On the side of a rotary stage, a plate has to clamp the worm's carrier into the housing. With its screws eased, the carrier is turned to set backlash and moves up to 0.4 mm sideways; the plate must go with it.

Datum: the worm's axis and the housing's side face; y to the back, z up, mm.
- Carrier: a 28 neck on the worm's axis passes through the plate. Behind it is a 31.97 shoulder, centred at z −1, standing 0.1 proud of the housing.
- Housing: M5 threads, 10 deep, at y −33.5 and 22.5, z −15 and 13, for M5x12 cap screws. Its back edge is at y 30.5.
- Another piece begins at z 20, the bench is at z −24, and marks on the neck start 12.5 out.

The worm pushes outward with 200 N. Hands touch this plate. 300 a year.

The worm puts only 200 / 4 = 50 N on a screw on average, so aluminium is ample. The plate is milled from 6061-T6, 72 x 40 x 10 mm, with all holes cut from the outer face, and hard anodised against handling. Hands touch its edges, and square ones would be sharp, so the rim of the outer face and the four corners have a 0.5 mm chamfer; the counterbores come within 1 mm of the long edges, so 0.5 mm of face is left there.

The screw holes are 5.8 mm. Round an M5 that leaves 0.4 mm on every side, the travel the carrier needs. The 10 mm counterbores give the 8.5 mm heads 0.75 mm, so they do not stop it sooner. At 5.5 mm deep they hide the heads, and the screws engage 7.4 mm of thread.

The bore is 28.1 mm, close on the neck, so the plate follows the carrier. It still overlaps the shoulder by 0.9 mm at the narrowest place and 2.9 mm opposite. The plate rests on that shoulder rather than the housing, and tightening the screws grips the carrier.

The model, in FreeCAD:

```python
"""Worm block.

The origin is the middle of the plate's inner face: x points to the back, y up and z out of the housing.
The worm's axis is at x 5.5, y 1, and the housing's side face at z -0.1.
WORM_Y, BLOCK_Y, FRONT and BACK count from the stage's rotary axis, WORM_Z and BLOCK_Z from the bench.
"""

import FreeCAD as App
import Part
from FreeCAD import Vector

LENGTH = 120
FRONT = -56.5
BACK = FRONT + LENGTH
WORM_Y, WORM_Z = 33, 24
BLOCK_W, BLOCK_H, BLOCK_T, BLOCK_Z = 72, 40, 10, 23
BLOCK_Y = BACK - BLOCK_W / 2
BLOCK_SCREW_Y, BLOCK_SCREW_Z = 28, 14
BLOCK_SCREWS = [(y, z) for y in (-BLOCK_SCREW_Y, BLOCK_SCREW_Y) for z in (-BLOCK_SCREW_Z, BLOCK_SCREW_Z)]
BLOCK_BORE = (WORM_Y - BLOCK_Y, WORM_Z - BLOCK_Z)
M5_CLEAR = 5.8
M5_HEAD_D = 10
M5_SINK = 5.5
DIAL_D = 28
BLOCK_BORE_D = DIAL_D + 0.1
EDGE = 0.5  # chamfer where hands touch

block = Part.makeBox(BLOCK_W, BLOCK_H, BLOCK_T, Vector(-BLOCK_W / 2, -BLOCK_H / 2, 0))
# the rim of the outer face and the four corners
block = block.makeChamfer(EDGE, [edge for edge in block.Edges if edge.BoundBox.ZMax > BLOCK_T / 2])
for x, y in BLOCK_SCREWS:
    block = block.cut(Part.makeCylinder(M5_CLEAR / 2, BLOCK_T + 2, Vector(x, y, -1)))
    block = block.cut(Part.makeCylinder(M5_HEAD_D / 2, M5_SINK + 1, Vector(x, y, BLOCK_T - M5_SINK)))
block = block.cut(Part.makeCylinder(BLOCK_BORE_D / 2, BLOCK_T + 2, Vector(*BLOCK_BORE, -1)))

result = block
Part.show(result)
```
